This is the load-bearing base of a fold-down transfer seat on which a patient of 100 kg sits. Two steel posts, 40 mm wide, carry it from behind, 380 mm to each side of its centre. Each post takes two M6 screws, 4 and 124 mm above the centre as the seat stands folded up. The screws enter from the post's side, 8 mm deep, into screw-in inserts that need an 8 mm hole. A foam pad is glued to the front, and a cover is stretched over both. The machine's base is 800 mm wide, and when folded the covered seat must clear rails 161 mm below the centre. It is wiped with disinfectant. 120 a year.

With the patient on the middle 400 mm, the board is a beam 760 mm long that sees about 137 N m. In 18 mm plywood, 312 mm deep, that is 137,000 / (312 × 18² / 6) = 8 MPa, a small part of what plywood bears. Plywood also takes glue and wood inserts, and at 120 a year a router needs no tool of its own.

The outline is 790 × 312 mm. It stays within the machine's width and stands 5 mm above the rails before the cover is on. The 30 mm corners let the cover stretch round without a fold. The insert holes go right through, so they are quick to drill, and paint seals the wood.

CAD program (CadQuery, mm):

```python
"""Pad board."""

import cadquery as cq

RAIL_X = 380
PAD_W = 790
PAD_H = 312
PAD_Z = 521
PAD_BOARD_T = 18
PAD_CORNER = 30
PAD_SCREW_Z = (525, 645)

board = (
    cq.Workplane("XY")
    .box(PAD_W, PAD_H, PAD_BOARD_T, centered=(True, True, False))
    .edges("|Z")
    .fillet(PAD_CORNER)
    .faces(">Z")
    .workplane(origin=(0, 0, PAD_BOARD_T))
    .pushPoints([(x, z - PAD_Z) for x in (-RAIL_X, RAIL_X) for z in PAD_SCREW_Z])
    .hole(8)
)

result = board
```
